Suction cups wear and are changed by hand at the machine. This part stays on the gripper's stem, holds the rubber cup and passes the vacuum.

- Stem: a G1/4 port, tapped 9.6 mm deep in a flat face. A hard sealing washer, 17 mm outside, 13.3 mm inside and 1.5 mm thick, lies on that face.
- Cup, measured from the foot of its neck: neck 18 mm outside; mouth 9 mm wide to a depth of 1.5 mm; bore 6.6 mm to 6 mm; then a chamber 11 mm wide to 10.2 mm.
- The cup's lip is 46 mm from its foot. It pulls with 19 N and is pushed sideways with 9.5 N.
- The cup must seal without a clip at 60 kPa below atmosphere.
- Quantity: 900 a year.

A push-on cup needs a barb, and a threaded port needs a spanner grip. Turning from 17 mm hexagon bar gives both; aluminium keeps the moving stem light.

The hexagon is 4.5 mm high. Its underside clamps the washer, and its top carries the foot of the cup's neck. The thread is 9 mm long, so with the washer it enters 7.5 mm and can't bottom.

The shank is 8 mm in diameter and 6 mm long. In the 6.6 mm bore it squeezes the neck's wall by 0.7 mm in 5.7, about 12%, and that makes the seal. Behind the bore a 10 mm barb opens into the chamber; its tip tapers to 6.5 mm, so the cup starts easily.

A 5 mm bore carries the air. The shank at the hexagon is the weak section: 9.5 N x 46 mm / 43 mm³ = 10 MPa.

The model, in FreeCAD:

```python
"""Nipple. z = 0 is the hexagon's underside, which bears on the washer; the foot of the cup's neck sits at z = 4.5."""

import FreeCAD as App
import Part
from FreeCAD import Vector
from math import cos, radians, sin, tan

G14 = (13.16, 1.337, 11.8)  # ISO 228 G1/4
THREAD_LEAD = 0.9
NIPPLE_HEX, NIPPLE_HEX_HEIGHT, NIPPLE_FACE, NIPPLE_BEVEL = 17, 4.5, 16.6, 30
NIPPLE_THREAD, NIPPLE_RELIEF, NIPPLE_RELIEF_D, NIPPLE_BORE = 9, 2, 11.3, 5
SHANK_D, SHANK_LENGTH, BARB_D, BARB_LAND, BARB_LENGTH, BARB_TIP = 8, 6, 10, 1, 3.5, 6.5


def turned(points):
    """A round piece, from the (radius, z) points of its half section."""
    half = Part.makePolygon([Vector(r, 0, z) for r, z in points + points[:1]])
    return Part.Face(half).revolve(Vector(0, 0, 0), Vector(0, 0, 1), 360)


flat, barb = NIPPLE_FACE / 2, NIPPLE_HEX_HEIGHT + SHANK_LENGTH
bevel = 2 * tan(radians(NIPPLE_BEVEL))

corner = NIPPLE_HEX / 2 / cos(radians(30))
hexagon = [Vector(corner * cos(radians(60 * i)), corner * sin(radians(60 * i)), -NIPPLE_THREAD) for i in range(6)]
bar = Part.Face(Part.makePolygon(hexagon + hexagon[:1])).extrude(Vector(0, 0, NIPPLE_THREAD + barb + BARB_LENGTH))

part = bar.common(turned([(NIPPLE_BORE / 2, -NIPPLE_THREAD), (G14[0] / 2 - THREAD_LEAD, -NIPPLE_THREAD), (G14[0] / 2, THREAD_LEAD - NIPPLE_THREAD), (G14[0] / 2, -NIPPLE_RELIEF),
                          (NIPPLE_RELIEF_D / 2, -NIPPLE_RELIEF), (NIPPLE_RELIEF_D / 2, 0), (flat, 0), (flat + 2, bevel), (flat + 2, NIPPLE_HEX_HEIGHT - bevel),
                          (flat, NIPPLE_HEX_HEIGHT), (SHANK_D / 2, NIPPLE_HEX_HEIGHT), (SHANK_D / 2, barb), (BARB_D / 2, barb), (BARB_D / 2, barb + BARB_LAND),
                          (BARB_TIP / 2, barb + BARB_LENGTH), (NIPPLE_BORE / 2, barb + BARB_LENGTH)]))

result = part
Part.show(result)
```
